- The fixed part of a small outrunner motor. It bolts to a drone's arm and carries the stator and both shaft bearings.
- Datum: the arm's top face, z = 0, on the motor axis.
- Four M3 screws on a 19 mm circle come up from below and reach 3 mm above the face.
- Stator core: bore 14, from z = 6.5 to 13.5. Its coils and their links hang down to z = 4.1.
- Two bearings, 6 x 12 x 4, at z = 3.2 to 7.2 and 10 to 14.
- A washer 8 across and a screw head turn under the lower bearing, down to z = 0.25.
- Three motor leads, 6.8 wide side by side, leave at one side close to the arm.
- Loads: 25 N of thrust lifts the lower bearing; 0.31 N m acts on the stator. The shaft turns at 21,500 rpm.
- Dust and damp. 20,000 a year.

Everything here depends on two bearing seats in line, so the base is turned from bar with both bored in one chucking. Aluminium 7075-T6 is light and strong enough for short M3 threads; anodising protects it.

The tube is 13.96 outside, for a bonded stator, and 12.03 inside, for bonded bearings. That leaves a wall of just under 1 mm. A press fit tight enough to hold at every tolerance could pinch the balls, so the bearings slide in and are glued. Between them a land of 10.6 bore forms two shoulders, and thrust pushes the lower bearing up against one.

A step 15.6 across stops the stator at z = 6.5. The foot is 29 across and 3.4 thick, enough for the 3 mm of screw and 0.7 below the coil links. Four milled scallops let air in and leads out, and leave about 2 mm of metal beside each thread. The 12.4 mouth leads the lower bearing into its seat.

The part in build123d (millimetres):

```python
"""Motor base."""

import math
from build123d import *

UP = (Align.CENTER, Align.CENTER, Align.MIN)
M3 = 3
QUADRANTS = [(-1, -1), (1, -1), (1, 1), (-1, 1)]
MOTOR_PCD = 19
FOOT_D, FOOT_H, SCALLOP_AT, SCALLOP_R = 29, 3.4, 16.5, 8.3
STATOR_BORE = 14
STATOR_Z = 6.5
STEP_D, GLUE = 15.6, 0.04
BEARING_D = 12
BEARING_W = 4
BEARING_ZS, LAND_D, MOUTH_D = (3.2, 10), 10.6, 12.4
BEARING_SEAT = BEARING_D + 0.03  # bonded, not pressed: a press that outlasts a bored seat's scatter would pinch the balls
TUBE_TOP = BEARING_ZS[1] + BEARING_W
EDGE = 0.3


def sin(degrees):
    return math.sin(math.radians(degrees))


def cos(degrees):
    return math.cos(math.radians(degrees))


def tan(degrees):
    return math.tan(math.radians(degrees))


def four(point):
    return [(sx * point[0], sy * point[1]) for sx, sy in QUADRANTS]


def outline(corners, plane=Plane.XY):
    """A face through corners (x, y) or (x, y, radius)."""
    points, bends = [Vector(c[0], c[1]) for c in corners], []
    for before, at, after, corner in zip(points[-1:] + points, points, points[1:] + points[:1], corners):
        a, b, radius = (before - at).normalized(), (after - at).normalized(), corner[2] if len(corner) > 2 else 0
        reach = radius and radius / tan(a.get_angle(b) / 2)
        bends.append((at + a * reach, at + b * reach, -a))
    with BuildSketch() as face:
        with BuildLine():
            for (start, end, way), following in zip(bends, bends[1:] + bends[:1]):
                if start != end:
                    TangentArc(start, end, tangent=way)
                if end != following[0]:
                    Line(end, following[0])
        make_face()
    return plane * face.sketch


def turned(corners):
    """The half section (radius, height) of a round piece."""
    return outline(corners, Plane.XZ)


MOTOR_HOLES = four((MOTOR_PCD / 2 * cos(45), MOTOR_PCD / 2 * sin(45)))
BASE_OUTSIDE = [(FOOT_D / 2 - EDGE, 0), (FOOT_D / 2, EDGE), (FOOT_D / 2, FOOT_H - EDGE), (FOOT_D / 2 - EDGE, FOOT_H), (STEP_D / 2, FOOT_H), (STEP_D / 2, STATOR_Z),
                ((STATOR_BORE - GLUE) / 2, STATOR_Z), ((STATOR_BORE - GLUE) / 2, TUBE_TOP - EDGE), ((STATOR_BORE - GLUE) / 2 - EDGE, TUBE_TOP)]
BASE_UPPER_BORE = [(BEARING_SEAT / 2 + EDGE, TUBE_TOP), (BEARING_SEAT / 2, TUBE_TOP - EDGE), (BEARING_SEAT / 2, BEARING_ZS[1]), (LAND_D / 2, BEARING_ZS[1])]
BASE_LOWER_BORE = [(MOUTH_D / 2 + EDGE, 0), (MOUTH_D / 2, EDGE), (MOUTH_D / 2, BEARING_ZS[0] - 0.5), (BEARING_SEAT / 2, BEARING_ZS[0] - 0.1),
                   (BEARING_SEAT / 2, BEARING_ZS[0] + BEARING_W), (LAND_D / 2, BEARING_ZS[0] + BEARING_W)]

with BuildPart() as base:
    revolve(turned(BASE_OUTSIDE + BASE_UPPER_BORE + BASE_LOWER_BORE[::-1]), Axis.Z)
    with PolarLocations(SCALLOP_AT, 4):
        Cylinder(SCALLOP_R, FOOT_H, align=UP, mode=Mode.SUBTRACT)  # ways for air and leads
    with Locations(*MOTOR_HOLES):
        Cylinder(M3 / 2, FOOT_H, align=UP, mode=Mode.SUBTRACT)

result = base.part
```
